With this knob the operator of a wafer probe station sets the working height of the needles, 1 mm a turn over 10 mm, and has to feel steps of a few hundredths. It sits on an upright 15 mm shaft that reaches 20 mm into it from below and has a flat 7 mm from its axis, centred 10 mm above the knob's underside; a housing lies 35 mm below that underside, and the frame's upright stands 45 mm from the axis, so that fingers must fit between. Turning takes an estimated 0.2 N m, the room is clean and dry, and 60 knobs are made a year.

The diameter weighs fine control against room for fingers. At 44 mm the rim is 138 mm round, so 1 mm at the rim moves the needles 1/138 = 0.007 mm, and 0.2 N m takes 0.2 / 0.022 = 9 N. The gap to the upright is 45 - 22 = 23 mm, enough for a finger; a larger knob would eat into it.

The bore is blind and 20 mm deep. The knob comes to rest on the shaft's end, which sets its height, and its top stays closed. It is 33 mm high.

One M5 hole runs in from the side, 10 mm above the underside, where the shaft has its flat. A set screw of 12 mm then ends 3 mm below the rim, out of the fingers' way.

The knob is round except for that hole, so it is turned from aluminium bar, and anodised against wear by hands. Its edges are broken by 1 mm.

The part in CadQuery (millimetres):

```python
"""Lift knob."""

import cadquery as cq

NUT_BEARING = (15, 24, 5)
KNOB_D = 44
KNOB_H = 33
KNOB_BORE = 20

result = (
    cq.Workplane("XY")
    .circle(KNOB_D / 2)
    .extrude(KNOB_H)
    .faces("<Z or >Z")
    .edges()
    .chamfer(1)
    .faces("<Z")
    .workplane()
    .hole(NUT_BEARING[0], KNOB_BORE)
    .cut(
        cq.Workplane("XZ", origin=(0, KNOB_D / 2, KNOB_BORE / 2))
        .circle(5 / 2)
        .extrude(KNOB_D / 2 - 5)
    )
)
```
